Twelve brackets a year, each to hold the small gear motor that tightens a drone's leg brake. Datum: the brake's axis and the outer face of its housing (y = 0, outward positive); sizes in mm.

- M2.5 screws into the housing at (−9, 15), (9, 15) and (−10, −9.5) from the axis.
- On the axis a steel sleeve stands out: flange 15 across up to y = 2.5, head 12.05 across up to y = 4. This part must centre on the head and keep the flange from walking out.
- The motor's M4 screw runs through. It can slide 0.5 mm outward before its end meets the gearbox's inner gears. A collar on it, inside the sleeve's head, ends at y = 4. It must turn free, but if the motor stalls on release it pushes outward with 174 N.
- Gearbox: 12 x 10, 9 long, with open gears; two M1.6 screws 9 apart, heads toward the housing. Its front face is at y = 8.
- A return spring, 16.1 inside, coils round the axis between y = 0.4 and 5.8. One leg needs a fixed rest.
- Ice, spray and grit.

The 174 N stall push sets the structure. Worked out from the three screw positions, the one at (−10, −9.5) carries the most, about 107 N. So the plate is 3.5 mm thick and stands on three posts, 6.5 mm high, with posts on both sides of the axis to limit prying.

The posts make room for the return spring, and one of them is the rest for its leg. A 15 mm hub inside the coils keeps the spring centred. The hub ends 0.1 mm from the sleeve's flange and so shuts it in.

A recess with 0.1 mm of play round the sleeve's head centres the bracket. Its floor lies 0.25 mm beyond the collar and takes the collar's push at a stall. With a gap of 0.6 mm the screw's end would meet the gears first, after 0.5 mm, and they would take the push. Print scatter of 0.2 mm leaves a gap of 0.05 to 0.45 mm, so the collar turns free and still stops short of the gears. Under the gearbox screws the floor is 1.5 mm, so that their short threads reach.

A hood with 1.45 mm walls surrounds the gearbox and keeps coarse grit out of the gears. Spray and fine grit still get in through the 0.25 mm gap round the gearbox, so a bead of polyurethane sealant must close the hood's mouth once the motor is in. Silicone won't do: its vapour fouls the motor's brushes. Hub, posts and hood in one piece suit PA12 powder printing.

The part in build123d (millimetres):

```python
"""Gear motor mount. y runs outward along the brake's axis, and the housing's outer face is at y = 20; places across the axis are (x, z)."""

from build123d import *

M16_CLEAR = 1.9
M25_MEDIUM = 2.9  # ISO 273 medium, where one printed piece is screwed to another
HOUSING_HALF = 20
HEAD_D = 12.05
HEAD_BOSS = 1.5
FLANGE_T = 1
CLAMP_D = 4
THRUST = (4, 9, 4)
THRUST_Y = 18
COLLAR_L = 2
COLLAR_PLAY = 0.25  # the screw's end meets the gears after 0.5, so the collar must stop before that
COLLAR_Y, FLANGE_Y = THRUST_Y + THRUST[2] + COLLAR_L, HOUSING_HALF + HEAD_BOSS
MOUNT_HUB_D, MOUNT_GAP, MOUNT_T, MOUNT_FLOOR, MOUNT_POST_D, MOUNT_PLAY = 15, 6.5, 3.5, 1.5, 6.5, 0.1  # the floor lies under the gearbox only
MOUNT_POSTS, MOUNT_CORNER, MOUNT_RIM = [(-9, 15), (9, 15), (-10, -9.5)], (6, -5), 0.5  # on both sides of the axis, to limit prying by the screw's thrust at the release stop; the axis still lies 2 mm outside their triangle
GEARBOX = (12, 10, 9)  # standard face of an N20 gear motor, two M1.6 at 9
GEARBOX_SCREWS = 9
MOUNT_Y = HOUSING_HALF + MOUNT_GAP
GEARBOX_Y = MOUNT_Y + MOUNT_FLOOR


def outline(points):
    """A polygon; a third number rounds that corner."""
    area = sum(a[0] * b[1] - b[0] * a[1] for a, b in zip(points, points[1:] + points[:1]))
    with BuildSketch(mode=Mode.PRIVATE) as shape:
        Polygon(*[p[:2] for p in (points if area > 0 else points[::-1])], align=None)
        for x, y, radius in (p for p in points if len(p) > 2):
            fillet(shape.vertices().sort_by_distance((x, y, 0))[0], radius)
    return shape.sketch


def side(y):
    """The plane across the brake's axis at y, with z up; it faces -y."""
    return Plane.XZ.offset(-y)


w, h, l = GEARBOX
gearbox_screws = [(s * GEARBOX_SCREWS / 2, 0) for s in (-1, 1)]
with BuildPart() as mount:
    with BuildSketch(side(MOUNT_Y)):
        add(outline([*MOUNT_POSTS[:2], MOUNT_CORNER, MOUNT_POSTS[2]]))
        offset(amount=MOUNT_POST_D / 2 + MOUNT_RIM)
    extrude(amount=-MOUNT_T)
    with BuildSketch(side(MOUNT_Y)):
        with Locations(*MOUNT_POSTS):
            Circle(MOUNT_POST_D / 2)
    extrude(amount=MOUNT_GAP)
    with BuildSketch(side(MOUNT_Y)):  # arbor of the return spring; it ends at the sleeve's flange
        Circle(MOUNT_HUB_D / 2)
    extrude(amount=MOUNT_Y - FLANGE_Y - FLANGE_T - MOUNT_PLAY)
    with BuildSketch(side(GEARBOX_Y)):  # hood over the open gears
        RectangleRounded(w + 3.4, h + 3.4, 1.5)
    extrude(amount=-l - 1)
    with BuildSketch(side(GEARBOX_Y)):
        Rectangle(w + 0.5, h + 0.5)
    extrude(amount=-l - 1, mode=Mode.SUBTRACT)
    with BuildSketch(side(MOUNT_Y + MOUNT_T)):
        Circle(CLAMP_D / 2 + 0.3)
        with Locations(*gearbox_screws):
            Circle(M16_CLEAR / 2)
        with Locations(*MOUNT_POSTS):
            Circle(M25_MEDIUM / 2)
    extrude(amount=MOUNT_T + MOUNT_GAP, mode=Mode.SUBTRACT)
    with BuildSketch(side(MOUNT_Y)):  # room for the gearbox screws' heads
        SlotCenterToCenter(GEARBOX_SCREWS, 3.4)
    extrude(amount=MOUNT_GAP, mode=Mode.SUBTRACT)
    with BuildSketch(side(COLLAR_Y + COLLAR_PLAY)):  # seat on the sleeve's head; the collar bears on its floor at the release stop
        Circle(HEAD_D / 2 + MOUNT_PLAY)
    extrude(amount=MOUNT_GAP, mode=Mode.SUBTRACT)

result = mount.part
```
